- This upright carries an operator's console beside a laser robot.
- Below, it is welded to a 350 mm square foot plate, 20 mm thick. Above, it is welded to a 345 mm square plate, 6 mm thick, whose underside lies 795 mm above the foot plate's top.
- Both plates have a 50 mm cable hole in the middle, and the cables run up inside the post.
- A flat rib, 12 mm thick, is welded to the middle of each side at both ends.
- People lean on the console with up to 500 N sideways, 926 mm above the foot plate. It should not feel loose.
- Indoors, with fume and knocks from trolleys. 60 a year.

Cables inside, flat faces for the ribs and a sideways push all point to a square tube. I use S235, 120 x 120 mm with a 4 mm wall, sawn square to 795 mm. It needs no other work before welding. This section is stocked. A 115 mm tube would also carry the push, but it is not a stock size, and 60 posts take only 48 m a year, too little to have it rolled. The ribs reach 105 mm out from the post, so they end 165 mm from its middle and lie on both plates, the smaller of which reaches 172.5 mm.

The push gives 500 N x 0.926 m = 463 N m at the foot. With a section modulus of about 67,000 mm³ that is 7 MPa. The console moves 0.16 mm from the post's own bending, so it feels firm. A slimmer tube would be strong enough; this one is chosen for its stiffness and its room.

The 112 mm inside passes plugs as well as cables, and surrounds the 50 mm holes with ample margin. The 4 mm wall takes a fillet weld from the ribs without burning through. The 8 mm outer corners are those of the rolled tube.

The part in build123d (millimetres):

```python
"""Pedestal post."""

import math
from collections import namedtuple
from build123d import *

X, Y, Z = Vector(1, 0, 0), Vector(0, 1, 0), Vector(0, 0, 1)
Tube = namedtuple("Tube", "w h wall r length")


def frame(at, way):
    """The plane of a face through at, whose normal looks out of the metal."""
    return Plane(at, x_dir=Y if abs(way.X) > 0.9 else X, z_dir=-way)


def oblong(length, width, r=0, about=(0, 0)):
    return [(about[0] + i * length / 2, about[1] + j * width / 2, r) for i, j in ((-1, -1), (1, -1), (1, 1), (-1, 1))]


PEDESTAL_POST = Tube(120, 120, 4, 8, 795)  # a stock section


def outline(corners, plane=Plane.XY):
    """A face through the corners, each rounded by its radius."""
    if sum(a[0] * b[1] - a[1] * b[0] for a, b in zip(corners, [*corners[1:], corners[0]])) < 0:
        corners = corners[::-1]
    points, bends = [Vector(c[0], c[1]) for c in corners], []
    for k, corner in enumerate(corners):
        p, r = points[k], corner[2] if len(corner) > 2 else 0
        a, b = (points[k - 1] - p).normalized(), (points[(k + 1) % len(points)] - p).normalized()
        half = math.acos(max(-1, min(1, a.dot(b)))) / 2
        bends.append((p + a * r / math.tan(half), p + (a + b).normalized() * (r / math.sin(half) - r), p + b * r / math.tan(half)) if r else (p,))
    edges = []
    for before, bend in zip(bends[-1:] + bends, bends):
        if (bend[0] - before[-1]).length > 1e-6:
            edges.append(Edge.make_line(before[-1], bend[0]))
        if len(bend) > 1:
            edges.append(Edge.make_three_point_arc(*bend))
    return plane * Face(Wire(edges))


def spun(profile, axis=Z, at=(0, 0, 0)):
    """A solid of revolution from (radius, place along the axis, corner radius)."""
    return frame(at, -axis) * Solid.revolve(outline(profile, Plane.XZ), 360, Axis.Z)


def drill(*patterns):
    holes = []
    for h in patterns:
        steps = [(h.seat, h.sunk)] if h.sunk else [(h.m, h.thread)] if h.thread else []
        steps += [(h.d, h.depth)] if h.thread < h.depth else []
        over = 1 if h.thread == h.depth else 0
        profile = [p for (d, deep), start in zip(steps, [0] + [s[1] for s in steps]) for p in ((d / 2, start), (d / 2, deep + over))]
        if h.cone:
            profile[:1] = [(h.cone / 2, 0), (h.d / 2, (h.cone - h.d) / 2)]
        holes += [spun([(0, 0), *profile, (0, profile[-1][1])], h.way, p) for p in h.points]
    if holes:
        add(holes, mode=Mode.SUBTRACT)


def box_section(t):
    return outline(oblong(t.w, t.h, t.r)) - outline(oblong(t.w - 2 * t.wall, t.h - 2 * t.wall, max(t.r - t.wall, 0)))


def sawn_tube(tube, *patterns):
    with BuildPart() as piece:
        extrude(box_section(tube), tube.length, dir=Z)
        drill(*patterns)
    return piece.part


result = sawn_tube(PEDESTAL_POST)
```
